The nose of a lawn robot rides on swivelling casters; this part joins the caster's stem to its wheel. Datum: ground under the stem's axis, y aft, z up, mm.
- Stem: stainless, 8 across, upright. Its knurled foot spans z = 76 to 91, and a 13 mm collar rests on the part at z = 91.
- Wheel: 70 across, 26 wide, hub 27.8 long, axis at y = 20, z = 35. It turns freely on a 6 mm pin that doesn't need to turn.
- Pin: 36.4 between head and clip.
- A fixed screw head hangs down to z = 90, 24 from the stem's axis. The caster turns past it endlessly.
- Load: 35 N when one caster carries the nose downhill, taken three times for knocks, so about 100 N.
- Mud, wet clippings, winter storage.
- 40,000 wanted per year.

The wheel trails 20 mm behind the stem, so 100 N bends the joint with 2 N m. Spread over the stem's 15 mm seat, this presses the plastic with 6 × 2,000 / (8 × 15²) = about 7 MPa. PA6-GF30 bears that and survives knocks, so the fork is one injection moulding.

The stem's hole is moulded small and drilled to 7.9 mm, which gives the 8 mm stem a true press fit. A 15.4 mm boss surrounds it up to the collar. Four ribs tie the boss to a 4 mm bridge and end at z = 84, under the fixed screw head.

The two cheeks are 3.5 mm thick and stand 29 mm apart, which leaves the hub 0.6 mm a side. Their outer faces are 36 mm apart, so pin and clip hold with little play. One side pin in the tool forms both 6.1 mm holes, so they line up.

The model, in CadQuery:

```python
"""Caster fork. The stem stands on the z axis, the wheel trails toward +y."""

import math
import cadquery as cq

TRAIL = 20
CASTER_D = 70
STEM_D = 8
COLLAR_Z = 91
FORK_Z = 74
FORK_GAP = 29
FORK_W = 36
PIN_D = 6
STEM_SEAT_D = 7.9


def tan(degrees):
    return math.tan(math.radians(degrees))


def polar(r, degrees):
    return r * math.cos(math.radians(degrees)), r * math.sin(math.radians(degrees))


def rib(a, b, z0, z1, t=2.0, draft=0.6):
    """A drafted rib from a to b, t thick at its root z0."""
    dx, dy = b[0] - a[0], b[1] - a[1]
    return (
        cq.Workplane("XY", origin=((a[0] + b[0]) / 2, (a[1] + b[1]) / 2, z0))
        .transformed(rotate=(0, 0, math.degrees(math.atan2(dy, dx))))
        .rect(math.hypot(dx, dy), t)
        .extrude(z1 - z0, taper=draft)
    )


axle, top = CASTER_D / 2, FORK_Z + 4

front, rear = ((TRAIL + y, axle + z) for y, z in (polar(8, a) for a in (210, 357)))
fork = (
    cq.Workplane("YZ")
    .moveTo(*rear)
    .lineTo(TRAIL + 10, FORK_Z + 1)
    .lineTo(-10, FORK_Z + 1)
    .lineTo(*front)
    .threePointArc((TRAIL, axle - 8), rear)
    .close()
    .extrude(FORK_W, both=True)
)

lean = (FORK_Z - axle) * tan(0.6)
cheek = [
    (FORK_GAP / 2 - lean, FORK_Z),
    (FORK_GAP / 2 + lean, 2 * axle - FORK_Z),
    (FORK_W / 2 - lean, 2 * axle - FORK_Z),
    (FORK_W / 2 + lean, FORK_Z),
]
cheeks = (
    cq.Workplane("XZ", origin=(0, 50, 0))
    .polyline(cheek).close()
    .polyline([(-x, z) for x, z in cheek]).close()
    .extrude(80)
)
fork = fork.intersect(cheeks)

plan = cq.Sketch().rect(FORK_W + 2, TRAIL + 25).vertices().fillet(2)
crown = (
    cq.Workplane("XY", origin=(0, TRAIL / 2 - 1.5, FORK_Z))
    .placeSketch(plan)
    .extrude(top - FORK_Z, taper=1.0)
)
collar = (
    cq.Workplane("XY", origin=(0, 0, top - 1))
    .circle((STEM_D + 7.4) / 2)
    .extrude(COLLAR_Z - top + 1, taper=0.6)
)
fork = fork.union(crown).union(collar)
for p in ((16, 0), (-16, 0), (10, 26), (-10, 26)):
    fork = fork.union(rib((0, 0), p, top - 1, top + 6, 2.4))

stem_seat = (
    cq.Workplane("XY", origin=(0, 0, FORK_Z))
    .circle(STEM_SEAT_D / 2)
    .extrude(COLLAR_Z - FORK_Z)
)
pin = (
    cq.Workplane("YZ", origin=(0, TRAIL, axle))
    .circle(PIN_D / 2 + 0.05)
    .extrude(FORK_W, both=True)
)

result = fork.cut(stem_seat).cut(pin)
```
